- Three studs hold the lid of a glass bioreactor down and also act as the stops that set its seal's squeeze.
- Datum: the top face of the 10 mm support plate, which has an M5 x 0.8 hole tapped through for each stud.
- The lid's top face must stop at 19 mm. Its rim is 6 mm thick, with slots 6.6 mm wide.
- A 316L cap nut, M6 x 1, presses on the lid. It is threaded 10 mm deep, with a 5 mm core running on to a flat floor at 12 mm. That floor must come to rest on the stud at 31 ±0.05 mm.
- Together the three carry 350 N from the seal and 460 N from gas pressure. Hands tighten each nut with up to 1 N m, for every batch.
- Wet surroundings, and steam at 121 °C.
- 900 a year.

The stud's length decides how hard the seal is pressed, so its shoulder and its end are turned faces, 31 ±0.05 mm apart. The shoulder is the step from the 6 mm shank to the M5 foot. The foot is 8 mm long and stays inside the 10 mm plate.

The end is a plain 4.5 mm point. It passes through the nut's 5 mm core and reaches the floor, while the stud's own thread stops 5 mm lower. A thread running to the end would jam where the nut's thread runs out, 2 mm short of the floor. Seven millimetres of thread stay engaged.

The weakest section is the 3.9 mm relief under the shoulder. Its share of the lid's load, 810 / 3 = 270 N, gives 23 MPa. The full 1 N m would twist it with 16 x 1,000 / (π x 3.9³) = 86 MPa. 304 bears both.

Stainless threads can gall on each other, so the M6 thread gets a little grease. The M5 foot gets none: undoing the nut after each batch also tries to unscrew the stud, which would shift the stop. The foot goes in clean, tight to its shoulder, with thread locker that withstands steam at 121 °C.

The model, in build123d:

```python
"""Stud."""

from build123d import *

STUD_L = 31
STUD_POINT = 4
STUD = [(5, -8, 0.5), (5, 0), (6, 0), (6, STUD_L - STUD_POINT - 1), (4.5, STUD_L - STUD_POINT), (4.5, STUD_L, 0.3)]
STUD_RELIEF = (3.9, -1.6, 0)
LID_D = 160
CUT = Mode.SUBTRACT


def contour(points):
    """The (radius, z) corners of a turned outline, with its chamfers."""
    ends = [(points[0][0] + 1, points[0][1]), *points, (points[-1][0] + 1, points[-1][1])]
    out = []
    for before, (d, z, *edge), after in zip(ends, ends[1:], ends[2:]):
        for other in (before, after) if edge else [None]:
            if other is None:
                out.append((d / 2, z))
            elif other[1] == z:
                out.append((d / 2 + edge[0] * (-1 if other not in points or other[0] < d else 1), z))
            else:
                out.append((d / 2, z + edge[0] * (1 if other[1] > z else -1)))
    return out


def bore_contour(points):
    """The same for a bore, whose chamfers open outward."""
    return [(-r, z) for r, z in contour([(-d, *rest) for d, *rest in points])]


def section(outline, bore=None, grooves=()):
    """Half the section of a turned piece, in the XZ plane."""
    outside = contour(outline)
    inside = bore_contour(bore) if bore else [(0, outside[0][1]), (0, outside[-1][1])]
    with BuildSketch(Plane.XZ) as half:
        Polygon(*outside, *inside[::-1], align=None)
        for d, z0, z1 in grooves:
            with Locations((d / 2, z0)):
                Rectangle(LID_D, z1 - z0, align=Align.MIN, mode=CUT)
    return half.sketch


with BuildPart() as stud:
    revolve(section(STUD, grooves=[STUD_RELIEF]), Axis.Z)

result = stud.part
```
